Two small anchors, one on each side, fix a clear guard to a machine's plastic base. Positions are from the deck, midway between two guide rods.
- The guard's side wall has its inner face 56 mm out, with an M3 screw 15 mm behind the rods and 6 mm above the deck
- The base takes an M3 screw from below, 6 mm behind the rods and 51.5 mm out, and can be pocketed up to 3 mm deep
- The rod's surface is 46.5 mm out; the guard ends 22 mm behind the rods
- The anchor must not turn when the guard's screw is tightened
- It is seen through the guard and gets splashed
- Load: handling of the guard only
- 120 a year

There are 9.5 mm between the rod and the guard's wall, so the block is 9 mm wide and lies against the wall. It is 22 mm long, back to the guard's rear edge, which leaves 9 mm between the two screws along its length. Their threads cannot meet.

The block is 14 mm high and sits 2 mm deep in a pocket of the base. The pocket's sides keep it from turning, so a single screw from below holds it. The ends have 3.5 mm corners, which an ordinary cutter can match in the pocket.

The side thread runs through the full 9 mm, 8 mm above the underside. The lower one is blind, with 8.5 mm of thread. Handling loads are small, so threads cut straight in acrylic will do. I mill the block from clear cast acrylic, which resists the splashes and hardly shows behind the guard.

The model, in FreeCAD:

```python
"""Guard block. Sits in a pocket of the base and takes a screw of the guard. Origin in the middle of its underside."""

import math
import FreeCAD as App
import Part
from FreeCAD import Vector

PITCH = {3: 0.5, 4: 0.7, 5: 0.8}  # ISO metric coarse
GUARD_REAR = 22
GUARD_SCREW_X, GUARD_SCREW_Z = 15, 6
CLEAT_L = 22
CLEAT_W = 9
CLEAT_H = 14
CLEAT_R = 3.5
CLEAT_SUNK = 2
CLEAT_X = GUARD_REAR - CLEAT_L / 2
CLEAT_SCREW_X = 6
CLEAT_THREAD = 8.5


def hole(shape, start, way, d, depth, point=180):
    """The shape with a hole sunk from start along way, with the angle of its drill's point."""
    r = d / 2
    tool = Part.makeCylinder(r, depth, start, way)
    if point < 180:
        tip = r * math.tan(math.radians(90 - point / 2))
        tool = tool.fuse(Part.makeCone(r, 0, tip, start + way * depth, way))
    return shape.cut(tool)


def tapped(shape, start, way, m, depth):
    """A blind thread, drilled three pitches deeper."""
    shape = hole(shape, start, way, m, depth)
    return hole(shape, start, way, m - PITCH[m], depth + 3 * PITCH[m], point=140)


block = Part.makeBox(CLEAT_L, CLEAT_W, CLEAT_H, Vector(-CLEAT_L / 2, -CLEAT_W / 2, 0))
block = block.makeFillet(CLEAT_R, [e for e in block.Edges if e.BoundBox.ZLength > CLEAT_H / 2])
block = tapped(block, Vector(CLEAT_SCREW_X - CLEAT_X, 0, 0), Vector(0, 0, 1), 3, CLEAT_THREAD)
block = hole(block, Vector(GUARD_SCREW_X - CLEAT_X, CLEAT_W / 2, GUARD_SCREW_Z + CLEAT_SUNK), Vector(0, -1, 0), 3, CLEAT_W)

result = block
Part.show(result)
```
